The long sides of a pallet shuttle need a cover. y runs from the middle of the side, z from the ground, x from the centreline.

- Outer face at x = 505, length 1,150, from z = 45 to the deck's top at 160. The deck ends at x = 450; leave a 2 mm seam.
- Wheels, 108 across, axis at z = 92, stand in the cover's plane at y = ±421 and at ±245 to ±256. They must turn freely and stay in view.
- Ribs at y = ±180 and ±487 end at z = 47, with M4 threads from below at x = 493.
- A 2 mm corner cap closes each end inside the cover, from y = ±573 to ±575, from z = 45 up and out to x = 502.8. The lower flange must leave room for it.
- Behind it sit a sensor (55 x 16 view, y = -104, z = 97), a 25 mm stop button (y = 0, z = 102.5), a sounder 62 across (y = 107, z = 92) and an upward sensor (24 x 9 view, y = 0, x = 492.5).
- It must come off for service without taking up the deck.
- 400 a year.

One sheet can be side, deck edge and lower flange. I cut it from 2 mm S355 by laser and fold it twice: 53 mm inward at the top and 20 at the bottom.

Each pair of wheels gets one arch, 293 long, from y = 187 to 480. Its top at z = 148 clears the treads by 2 mm, and its 56 mm corners follow their curve. Only 12 mm of side is left above the arch, so the top fold is what keeps the skirt straight there.

The arches cut through the lower flange as well. What remains of it lies against the ribs from below, and four M4 screws go in from below, 7 mm beside the arches. With those out, the skirt pulls off sideways and the deck stays.

The openings need no further work after the laser: a rounded port, a 31 mm hole that leaves 3 mm round the button, 36 sound holes of 4 mm, and a 9 x 24 opening in the top for the upward sensor.

The part in build123d (millimetres):

```python
"""Side skirt."""

from functools import cache
from build123d import *

SIDES = (1, -1)
CLEAR = {3: 3.4, 4: 4.5, 5: 5.5, 6: 6.6, 8: 9, 10: 11}  # clearance holes
HALF_WIDTH, HALF_LENGTH = 505, 575
DECK = 160
SKIRT_LOW = 45
SHEET, BEND = 2, 2  # thickness and inner bend radius, which rounds the sharp edges
SEAM_X = 451
SEAM = 2
ARCH_FROM, ARCH_TO, ARCH_TOP, ARCH_RADIUS = 187, 480, 148, 56
PORT_Y, PORT_Z, PORT = -104, 97, (55, 16)
BUTTON_Z, BUTTON_HOLE = 102.5, 31
GRILLE_Y, GRILLE_Z, GRILLE_PITCH, GRILLE_HOLE, GRILLE_ROWS = 107, 92, 12, 4, 6
NOTCH_X, NOTCH = 492.5, (9, 24)
SKIRT_RETURN, SKIRT_SCREW_X = 20, 493  # the skirt's lower flange
RIB_Y = (180, 487)


def bent_section(*outer):
    """The section of a bent sheet whose outer face runs through these points, turning left."""
    ways = [(Vector(b) - Vector(a)).normalized() for a, b in zip(outer, outer[1:])]
    lefts = [Vector(-way.Y, way.X) for way in ways]
    shifts = [lefts[0], *(a + b for a, b in zip(lefts, lefts[1:])), lefts[-1]]
    inner = [Vector(point) + shift * SHEET for point, shift in zip(outer, shifts)]
    with BuildSketch() as section:
        with BuildLine():
            FilletPolyline(*outer, radius=BEND + SHEET)
            FilletPolyline(*inner, radius=BEND)
            Line(outer[0], inner[0])
            Line(outer[-1], inner[-1])
        make_face()
    return section.sketch


def rectangle(x0, x1, y0, y1, mode=Mode.ADD, radius=0):
    """A rectangle between two corners, in the open sketch."""
    with Locations(((x0 + x1) / 2, (y0 + y1) / 2)):
        if radius:
            RectangleRounded(abs(x1 - x0), abs(y1 - y0), radius, mode=mode)
        else:
            Rectangle(abs(x1 - x0), abs(y1 - y0), mode=mode)


def across(y):
    """A sketch plane across the lane: x to the right, z up, and its normal toward -y."""
    return Plane.XZ.offset(-y)


@cache
def make_side_skirt():
    """Drawn at the +x side. Here x = 0 is the outer face, 505 from the centreline; y runs from the middle of the side and z from the ground."""
    side = Plane.YZ
    with BuildPart() as skirt:
        section = bent_section((-SKIRT_RETURN, SKIRT_LOW), (0, SKIRT_LOW), (0, DECK), (SEAM_X + SEAM / 2 - HALF_WIDTH, DECK))
        extrude(across(0) * section, amount=HALF_LENGTH, both=True)
        with BuildSketch(side):
            for end in SIDES:
                rectangle(end * ARCH_FROM, end * ARCH_TO, -ARCH_TOP, ARCH_TOP, radius=ARCH_RADIUS)
                rectangle(end * (HALF_LENGTH - SHEET - 0.5), end * HALF_LENGTH, 0, SKIRT_LOW + SHEET + BEND)  # the corner cap sits here
            with Locations((PORT_Y, PORT_Z)):
                RectangleRounded(*PORT, 4)
            with Locations((0, BUTTON_Z)):
                Circle(BUTTON_HOLE / 2)
            with Locations((GRILLE_Y, GRILLE_Z)):
                with GridLocations(GRILLE_PITCH, GRILLE_PITCH, GRILLE_ROWS, GRILLE_ROWS):
                    Circle(GRILLE_HOLE / 2)
        extrude(amount=-SKIRT_RETURN, mode=Mode.SUBTRACT)
        with BuildSketch(Plane.XY.offset(DECK)):
            with Locations((NOTCH_X - HALF_WIDTH, 0)):
                RectangleRounded(*NOTCH, 1.5)
        extrude(amount=-SHEET, mode=Mode.SUBTRACT)
        with Locations(*[(SKIRT_SCREW_X - HALF_WIDTH, end * y, SKIRT_LOW) for y in RIB_Y for end in SIDES]):
            Hole(CLEAR[4] / 2, SHEET)
    return skirt.part


result = make_side_skirt()
```
